On a powered therapy glove, the middle finger's sleeve needs an upper half that bends with the finger and carries the drive's anchors. From the base joint, the cloth over the knuckle ends at 32 mm, the middle joint lies at 46 mm, the end joint 28 mm further and the fingertip 24 mm beyond that; the finger is about 22 x 20 mm at its first bone and 20 x 16 mm at its tip, and a lower half meets this one at the height of the joints' axes. Anchor studs of 2.4 mm pass through 35 mm from the base joint and at 4 and 10 mm past the end joint, with backing plates pressed on from inside; the joints rest at 18° and 8° and bend to 80° and 45°, cords carry the thrust, and 20,000 are made a year.

Bending both joints fully lengthens the back of the sleeve by about 24 mm: 125° at some 11 mm above the axes. A 1.5 mm knitted foam laminate can follow that, and it needs no strength along the finger because cords take the thrust.

I make it an open half shell, not part of a tube, so that a staking tool reaches the backing plates before the lower half is sewn on. It is heat-set over a pad in the resting curve, then cut along its edges.

The section narrows with the finger, from 25 mm to 23 mm wide outside. The side edges follow the joints' axes, where bending changes their length least, and rise toward the nail round the tip. The rear edge runs between the two studs of the first anchor, so that anchor's plate bridges the seam. The three stud holes are 2.8 mm.

The part in CadQuery (millimetres):

```python
"""Middle back."""

import math
import cadquery as cq


def shift(x, y, z):
    return cq.Location((x, y, z))


def turn(axis, angle):
    return cq.Location((0, 0, 0), axis, angle)


X, Y, Z = (1, 0, 0), (0, 1, 0), (0, 0, 1)


def aimed(at, yaw=0, pitch=0, roll=0):
    return shift(*at) * turn(Z, yaw) * turn(Y, pitch) * turn(X, roll)


class Digit:
    def __init__(self, knuckle, aim, lengths, angles, halves, anchors):
        self.knuckle, self.aim = knuckle, aim
        self.lengths, self.angles = lengths, angles
        self.halves, self.anchors = halves, anchors


CLOTH = 1.5  # foam laminate with a brushed loop face: knitted and stretchy in gussets and sleeves, with a woven backing that doesn't stretch in back panel and straps
SEAM_LIFT = 0.16  # back and palm side are widest at this share of their height from the side seam, which lies at the height of the joints' axes
KNUCKLE_R = 20
TAIL = 8
NOSE, NOSE_R = 8.5, 24  # the round of a fingertip, over which the seam curves up toward the nail
LONG = ((12.5, 11.5), (12.5, 11), (11.5, 9.5))  # half width and height of each phalanx
LONG_BEND, LONG_ANCHORS = 36, (25, 39)
DIGITS = {
    "Index": Digit((-5, 28, -3), (11, 3, 3), (44, 26, 22), (LONG_BEND, 16, 10), LONG, LONG_ANCHORS),
    "Middle": Digit((0, 0, 0), (1, -3, 5), (46, 28, 24), (LONG_BEND, 18, 8), LONG, LONG_ANCHORS),
}
NAIL = {"Index": 11}  # the tip anchor on the last phalanx; all four fingers take the index finger's bellows
AXIS_H = 10  # of the chain above the cloth
STUD_PITCH = 6
CLOTH_HOLE = 2.8
ROOT_TAB = (20, 7)
FAR = 200


def position(place):
    return cq.Vector(*place.toTuple()[0])


def frames(name):
    """The metacarpal, then each phalanx, with its origin on its joint and Y along the axis."""
    digit = DIGITS[name]
    out = [aimed(digit.knuckle, *digit.aim)]
    for length, angle in zip((0, *digit.lengths), digit.angles):
        out.append(out[-1] * shift(length, 0, 0) * turn(Y, angle))
    return out


def chain_corner(name):
    """How much longer than each of its two bones the chain is where it passes the bent base joint."""
    return (DIGITS[name].halves[0][1] + AXIS_H) * math.tan(math.radians(DIGITS[name].angles[0] / 2))


def arch(w, h, past=0):
    """Points on the back of a digit, an arc of an ellipse from one side seam to the other, or so many degrees past them."""
    lift = SEAM_LIFT * h
    start = -math.asin(lift / (h - lift)) - math.radians(past)
    return [cq.Vector(0, w * math.cos(t), lift + (h - lift) * math.sin(t)) for t in (start + (math.pi - 2 * start) * k / 10 for k in range(11))]


def finger_section(place, w, h, past):
    """The back of a digit, closed by a straight line."""
    points = arch(w, h, past)
    arc = cq.Edge.makeSpline(points, parameters=[float(k) for k in range(11)])
    return cq.Wire.assembleEdges([arc, cq.Edge.makeLine(points[-1], points[0])]).moved(place)


def root_reach(name):
    """From the base joint back to the heel of the root tab."""
    return DIGITS[name].anchors[0] - chain_corner(name) + ROOT_TAB[0]


def digit_line(name):
    """The middle of a digit, from under the heel of its root tab to where its tip begins to round."""
    bones, end = frames(name), DIGITS[name].lengths[-1] + CLOTH - NOSE
    places = [bones[0] * shift(-root_reach(name), 0, 0), *bones[1:], bones[-1] * shift(end, 0, 0)]
    return cq.Wire.makePolygon([position(p) for p in places]).fillet(KNUCKLE_R)


def digit_row(name, path, run, under):
    """Place, half width and height of a digit, so far beyond its base joint and so far under the outside of the cloth."""
    digit = DIGITS[name]
    share, (w, h) = min((run + root_reach(name)) / path.Length(), 1.0), digit.halves[0]
    for i in range(1, len(digit.lengths)):
        t = min(max((run - sum(digit.lengths[:i]) + 8) / 16, 0), 1)
        w, h = (v + (b - a) * t * t * (3 - 2 * t) for v, a, b in zip((w, h), digit.halves[i - 1], digit.halves[i]))
    way = path.tangentAt(share)
    across = position(frames(name)[0] * shift(0, 1, 0)) - position(frames(name)[0])
    return cq.Plane(path.positionAt(share), way, way.cross(across)).location, w - under, h - under


def digit_last(name, under, past=0):
    """The back of a digit, from the back of the hand to its tip, so far under the outside of the cloth."""
    path = digit_line(name)
    length = path.Length()
    count = round(length / 5)
    rows = [digit_row(name, path, length * k / count - root_reach(name), under) for k in range(count + 1)]

    tail, nose = [], []
    for t in (math.radians(t) for t in (20, 40, 57, 71, 82)):
        place, w, h = rows[0]
        tail.append((place * shift((under - TAIL) * math.sin(t), 0, 0), w * math.cos(t), h * math.cos(t)))
        place, w, h = rows[-1]
        curl = math.degrees((NOSE - under) * math.sin(t) / NOSE_R)
        nose.append((place * shift(0, 0, NOSE_R) * turn(Y, -curl) * shift(0, 0, -NOSE_R), w * math.cos(t), h * math.cos(t)))
    return cq.Solid.makeLoft([finger_section(*row, past) for row in (*tail[::-1], *rows, *nose)])


def covering(outside, inside, low, high, studs):
    room = cq.Workplane("XY", origin=low).box(*(b - a for a, b in zip(low, high)), centered=False)
    holes = cq.Workplane("XY").pushPoints(studs).cylinder(4 * CLOTH, CLOTH_HOLE / 2)
    return cq.Workplane(obj=outside).intersect(room).cut(cq.Workplane(obj=inside)).cut(holes)


def studs(name, under):
    """Where the six studs of a digit's anchors pass, so far under the outside of the cloth, from the root to the tip."""
    return [place * shift(side * STUD_PITCH / 2, 0, -AXIS_H - under) for place in stations(name) for side in (-1, 1)]


def stall(name):
    """The frame of a finger's cloth, on its base joint and along its first phalanx; the fingers' frames share the glove's Y."""
    digit = DIGITS[name]
    return aimed((digit.knuckle[0], 0, digit.knuckle[2]), 0, digit.aim[1] + digit.angles[0])


def cross_seam(name):
    """Gusset and back are flatlocked between the two studs of the middle anchor, so that its tab bridges the seam."""
    return position(stall(name).inverse * stations(name)[1] * shift(0, 0, -AXIS_H)).x


def stall_studs(name):
    return [position(stall(name).inverse * place) for place in studs(name, CLOTH / 2)]


def panel_lasts(name):
    """The outside of a sleeve's back, and its inside, which runs on past the side seams."""
    return [digit_last(name, under, past).moved(stall(name).inverse) for under, past in ((0, 0), (CLOTH, 29))]


def panel_cuts(name):
    return (cross_seam(name), -FAR, -FAR), (FAR, FAR, FAR)


def stations(name):
    """The middle of the forks of a digit's root, middle and tip anchor."""
    digit, bones = DIGITS[name], frames(name)
    (root, link), corner, height = digit.anchors, chain_corner(name), digit.halves[0][1] + AXIS_H
    out = [bones[0] * shift(corner - root, 0, height), bones[1] * shift(link - corner, 0, height)]
    if name in NAIL:
        return [*out, bones[-1] * shift(NAIL[name], 0, digit.halves[-1][1] + AXIS_H)]
    _, middle, tip = stations("Index")
    return [*out, out[1] * middle.inverse * tip]


name = "Middle"

result = covering(*panel_lasts(name), *panel_cuts(name), stall_studs(name)[3:])
```
